- A drone's boom folds 133° about a 4 mm upright pin, and its bundle of leads, 9.6 mm thick, bends round that pin. This part gives the bundle a smooth face to slide on.
- Datum: the pin's axis, z up, x along the open boom. The bundle passes at y = +14.5, z = +1 when the boom is open, and wraps round the pin's +x side as the boom swings toward -y.
- The boom's hinge ears turn on the same pin: one ends at z = -4.5, the other begins at z = +9.5. The guard stands still.
- It mounts on a fixed post whose face lies at y = -2.1, from x = -14 to -8, with M2 threads at x = -11, z = ±2.1, reached from -y.
- Outdoors, dry. Eight an aircraft, 1,600 a year.

Only sheet fits here: the post's face is 0.1 mm outside the pin's surface, so the guard can lie flat on the post and run straight on round the pin. I take 0.5 mm stainless 304, which wears well under a sliding sleeve and needs no coating.

The laser cuts a strip with two 2.4 mm holes, and one curl finishes it. The inside radius is 2.1 mm, four times the thickness, and clears the pin by 0.1 mm. The curl runs 200°, from the post round the +x side to 20° past the +y side. The bundle thus never meets the strip's end as the boom folds.

The strip is 8.6 mm wide on the post. Carried on round the pin, that width would leave only 0.2 mm to the lower ear, which moves. But the M2 screws have 0.2 mm of play all round in their holes, enough to let the strip down onto that ear. They also stand only 4.2 mm apart, so they let the strip lean, and its far side, 13.6 mm from them, could drop by 13.6 x 0.4 / 4.2 = 1.3 mm. So the laser takes 1.3 mm off the lower edge from the post's edge on. The curl is thus 7.3 mm wide and stands 1.5 mm above the ear, of which the worst lean leaves 0.2 mm. It covers most of the bundle's width. The screws are tightened with the boom in place, so that the pin lines up the curl, but nobody has to hold the strip up. Tumbling takes off the laser's burr, which would otherwise cut the sleeve.

The model, in CadQuery:

```python
"""Hinge guard. A strip that curls round the hinge pin between the socket's ears, so that the leads' wrap slides on a smooth face. Its origin is on the pin."""

import math

import cadquery as cq

HINGE_PIN = (-6, -16.5)
GUARD_T, GUARD_W, GUARD_R, GUARD_CURL, GUARD_Z, GUARD_PITCH = 0.5, 8.6, 2.1, 200, -2.5, 4.2
GUARD_POST = (-20, -14)
GUARD_RELIEF = 1.3  # off the lower edge beyond the post, as the screws' play lets the strip lean toward the moving ear
GUARD_X, GUARD_Y = sum(GUARD_POST) / 2, HINGE_PIN[1] - GUARD_R
GUARD_HOLES = [(GUARD_X, GUARD_Y, GUARD_Z + (k - 0.5) * GUARD_PITCH) for k in range(4)]
CLEAR = {2: 2.4, 2.5: 2.9, 3: 3.4, 4: 4.5}


def polar(r, angle):
    a = math.radians(angle)
    return (r * math.cos(a), r * math.sin(a))


outer = GUARD_R + GUARD_T
start = GUARD_POST[0] - HINGE_PIN[0]
mid, end = GUARD_CURL / 2 - 90, GUARD_CURL - 90

guard = (
    cq.Workplane("XY")
    .moveTo(start, -outer)
    .lineTo(0, -outer)
    .threePointArc(polar(outer, mid), polar(outer, end))
    .lineTo(*polar(GUARD_R, end))
    .threePointArc(polar(GUARD_R, mid), (0, -GUARD_R))
    .lineTo(start, -GUARD_R)
    .close()
    .extrude(GUARD_W / 2, both=True)
)

holes = (
    cq.Workplane("XZ", origin=(0, -GUARD_R, 0))
    .pushPoints([(x - HINGE_PIN[0], z - GUARD_Z) for x, _, z in GUARD_HOLES[:2]])
    .circle(CLEAR[2] / 2)
    .extrude(GUARD_T)
)
guard = guard.cut(holes)

# room for the lower ear
relief = cq.Workplane("XY", origin=(GUARD_POST[1] - HINGE_PIN[0], 0, -GUARD_W / 2)).box(
    20, 20, 2 * GUARD_RELIEF, centered=(False, True, True)
)
guard = guard.cut(relief)

result = guard
```
